A worm gearbox that drives a lifting shaft stands on a welded box beam, and this part is the seat between them. Measured from the middle of the gearbox's foot, which is 200 × 120 mm and 14 mm thick, four slots for M10 lie at ±78 mm lengthwise and ±45 mm across; the gearbox slides lengthwise in them to tension its chain. Between 0 and 7.2 mm of shims go under the foot to set its height. The beam runs lengthwise and is 100 mm wide. The gearbox reacts 450 N m about the lengthwise direction. Twelve cars are built a year.

The bolt rows, 90 mm apart, fall over the corners of the 100 mm beam, so no bolt can pass down into it or take a nut. The threads have to be in the pad itself, and its thickness follows from the shims.

An M10 × 35 bolt with a 2 mm washer and the 14 mm foot reaches 19 mm down without shims and 11.8 mm with all of them. A 20 mm plate holds the end in the first case and still gives more than one diameter of thread in the second.

The torque pulls on one row with 450 / 0.09 = 5 kN, or 2.5 kN a bolt, which M10 in S235 carries easily. The outline copies the foot, 200 × 120 mm, so the body of each shim is fully backed. It is laser-cut, then drilled and tapped, and welded to the beam. The holes open over the beam's rounded edges, just where the two long beads run, so each bead is left out for 15 mm either side of a hole's middle, or it would flow into the thread. The 126 mm between the holes is enough: with a 3 mm throat, 5 kN puts 13 N/mm² on it.

The part in FreeCAD (millimetres):

```python
"""Gearbox pad."""

import FreeCAD as App
import Part
from FreeCAD import Vector

WORM_FOOT = (200, 120, 14)
WORM_FEET = (78, 45)
WORM_PAD_T = 20


def plate(w, h, t, radius=2, holes=()):
    """A rectangle about the origin with holes (d, x, y)."""
    piece = Part.makeBox(w, h, t, Vector(-w / 2, -h / 2, 0))
    corners = [e for e in piece.Edges if e.BoundBox.ZLength > t / 2]
    piece = piece.makeFillet(radius, corners)
    for d, x, y in holes:
        piece = piece.cut(Part.makeCylinder(d / 2, t + 2, Vector(x, y, -1)))
    return piece


WORM_BOLTS = [(a * WORM_FEET[0], b * WORM_FEET[1]) for a in (-1, 1) for b in (-1, 1)]


def make_gearbox_pad():
    return plate(*WORM_FOOT[:2], WORM_PAD_T, holes=[(10, *p) for p in WORM_BOLTS])


result = make_gearbox_pad()
Part.show(result)
```
